The visible outer shell of an incubator's insulated door fits over a steel inner frame, 617 x 842 mm outside and 60.5 mm deep, and lies flush with a 620 mm wide cabinet. From its lower edge and front face, M5 hinge screws enter the sides at heights of 59.5, 96.5, 747.5 and 784.5 mm, 47 mm back, and M4 handle screws at 93 and 747 mm, 29 mm back, all reaching threads in the frame, as does one more M4 screw on the left, 40 mm up and 9 mm back; customers may hang the door on either side and tug the handle with 100 N. The front carries a touchscreen on M3 screws at ±70 x ±40 mm about a point 637 mm up, with its cable behind, and a bezel on 2.9 mm screws at ±88 x ±100 mm about 644.5 mm; below, a tool must reach a lock pin that travels 10 mm, centred 41 mm left of the middle and 47.5 mm back. The door holds a 230 V heater, so the shell must be earthed through the frame. Yearly need: 2,000.

The inner frame holds the threads for hinges and handle, so this shell is only clamped between them and can be thin. It is 1 mm DC01 steel, turret punched, folded and powder coated for a wipeable face.

Four flanges 63 mm deep cover the frame's sides. Inside, the shell is 0.5 mm larger than the frame on each side, which allows for paint and bending error. The flanges run on into the corners and leave gaps of only 0.2 mm, so the corners look closed without welding and grinding. Only at the front face, where the bends meet, does a notch 2 mm square stay open in each corner.

Both sides have the same 5.5 mm hinge holes and 4.5 mm handle holes, so the door can change hands without drilling. One more 4.5 mm hole, low on the left, takes a screw into the frame. A handle on the left lies over this spot, so the screw must come out when the door is hung that way, and cannot serve as the shell's earth. Instead, the two M4 screws that fill the free handle holes on the hinge side earth the shell, and must be moved across whenever the door changes hands. At all four handle holes, the steel under the screw heads and the frame's threads are kept free of paint.

The front has 3.4 mm holes for the screen and bezel, and a 30 x 20 mm window that the screen covers, for its cable. In the underside, a 20 x 6 mm slot spans the lock pin's 10 mm travel and leaves room for a tool at either end.

The model, in build123d:

```python
"""Door skin.

The part's origin is the middle of its front face, with x to the left as seen from the front, y up and z to the back.
Places are first given as in the whole incubator: x to the right, y back from the cabinet's front, z up from the floor.
There the door's lower edge is at z = 60 and its front face at y = -79.
"""

from build123d import *

FRONT, DOWN = Rot(90, 0, 0), Rot(180, 0, 0)
RIGHT, BACK, LEFT = (Rot(0, 0, turn) * FRONT for turn in (90, 180, -90))
ON = (Align.CENTER, Align.CENTER, Align.MIN)
PAIR = (-1, 1)
CUT = Mode.SUBTRACT
T = 1
WIDTH = 620
HEIGHT = 905
SIDE = WIDTH / 2
SIDE_SCREW_Y = 16
DOOR_Y = -79
GAP = 16
DOOR_H = 845
DOOR_Z = HEIGHT - DOOR_H / 2
HINGE_Z = (138, 826)
HINGE_PITCH = 37
LEAF_T = 2.5
HANDLE_Z = 480
HANDLE_T = 3
HANDLE_SCREW_Y, HANDLE_PITCH = -50, 654
BEZEL_Z = 704.5
SCREEN_Y = -7.5
LOCK_Y = -31.5
BOLT_THROW = 10
RELEASE_X = -46  # pin on the bolt, reached through the door's underside without power


def beside(side, spots, out=0):
    return [Pos(side * (SIDE + out), y, z) * (RIGHT if side > 0 else LEFT) for y, z in spots]


SKIN_AT = Pos(0, DOOR_Y, DOOR_Z) * BACK
BEZEL_AT = Pos(0, DOOR_Y, BEZEL_Z) * FRONT
SCREEN_AT = BEZEL_AT * Pos(0, SCREEN_Y)
HINGE_HOLES = [z + s * HINGE_PITCH / 2 for z in HINGE_Z for s in PAIR]
DOOR_HINGE = {s: beside(s, [(-GAP - SIDE_SCREW_Y, z) for z in HINGE_HOLES], LEAF_T * (s < 0)) for s in PAIR}
HANDLE_SCREWS = beside(1, [(HANDLE_SCREW_Y, HANDLE_Z + s * HANDLE_PITCH / 2) for s in PAIR], HANDLE_T)
SKIN_SCREWS = beside(-1, [(DOOR_Y + 9, 100), *((HANDLE_SCREW_Y, p.position.Z) for p in HANDLE_SCREWS)])  # two take the handle of a reversed door
BEZEL_SCREWS = [BEZEL_AT * Pos(s * 88, k * 100, -T) * DOWN for s in PAIR for k in PAIR]
SCREEN_SCREWS = [SCREEN_AT * Pos(s * 70, k * 40, -T) * DOWN for s in PAIR for k in PAIR]


def folded(path, t, y0, y1, r=None):
    """A bent strip from y0 to y1. Its metal lies left of the (x, z) path; r is the inside radius."""
    r, points = r or t, [Vector(p) for p in path]
    ways = [(b - a).normalized() for a, b in zip(points, points[1:])]
    lefts = [Vector(-w.Y, w.X) for w in ways]
    others = [p + (a + b) * t / (1 + a.dot(b)) for p, a, b in zip(points, lefts[:1] + lefts, lefts + lefts[-1:])]
    turns = [a.cross(b).Z > 0 for a, b in zip(ways, ways[1:])]
    with BuildPart() as strip:
        with BuildSketch(Plane.XZ.offset(-y1)) as section:
            Polygon(*others[::-1], *points, align=None)
            for corner, other, left in zip(points[1:], others[1:], turns):
                fillet(section.vertices().sort_by_distance(corner)[0], r + t * left)
                fillet(section.vertices().sort_by_distance(other)[0], r + t * (not left))
        extrude(amount=y1 - y0)
    return strip.part


def tray(w, h, t, left=0, right=0, bottom=0, top=0, lip=0):
    """A sheet of w x h outside, with flanges of these heights; lip turns the left and right ones in."""
    def path(size, a, b, lip):
        return ([(lip - size / 2, a)] * bool(lip) + [(-size / 2, a)] * bool(a) + [(-size / 2, 0), (size / 2, 0)]
                + [(size / 2, b)] * bool(b) + [(size / 2 - lip, b)] * bool(lip))
    with BuildPart() as sheet:
        add(folded(path(w, left, right, lip), t, 2 * t * bool(bottom) - h / 2, h / 2 - 2 * t * bool(top)))
        if bottom or top:
            add(folded(path(h, bottom, top, 0), t, 2 * t * bool(right) - w / 2, w / 2 - 2 * t * bool(left)), rotation=(0, 0, 90))
    return sheet.part


def on(at, places):
    """Places of the product, as the piece that stands at `at` has them."""
    return Locations(*[at.inverse() * p for p in places])


def holes(at, places, d, reach=6):
    with on(at, places):
        Cylinder(d / 2, 2 * reach, mode=CUT)


def windows(at, places, w, h, reach=6):
    with on(at, places):
        Box(w, h, 2 * reach, mode=CUT)


RELEASE_AT = Pos(RELEASE_X + BOLT_THROW / 2, LOCK_Y, DOOR_Z - DOOR_H / 2)

deep = -DOOR_Y - GAP
with BuildPart() as skin:
    add(tray(WIDTH, DOOR_H, T, *[deep] * 4))
    with Locations((0, 0, 2 * T)):  # the flanges run on to close the corners
        with GridLocations(WIDTH - T, 0, 2, 1):
            Box(T, DOOR_H - 2 * T - 0.4, deep - 2 * T, align=ON)
        with GridLocations(0, DOOR_H - T, 1, 2):
            Box(WIDTH - 0.4, T, deep - 2 * T, align=ON)
    holes(SKIN_AT, DOOR_HINGE[-1] + DOOR_HINGE[1], 5.5)
    holes(SKIN_AT, HANDLE_SCREWS + SKIN_SCREWS, 4.5)
    holes(SKIN_AT, BEZEL_SCREWS + SCREEN_SCREWS, 3.4)
    windows(SKIN_AT, [SCREEN_AT], 30, 20)
    windows(SKIN_AT, [RELEASE_AT], BOLT_THROW + 10, 6)

result = skin.part
```
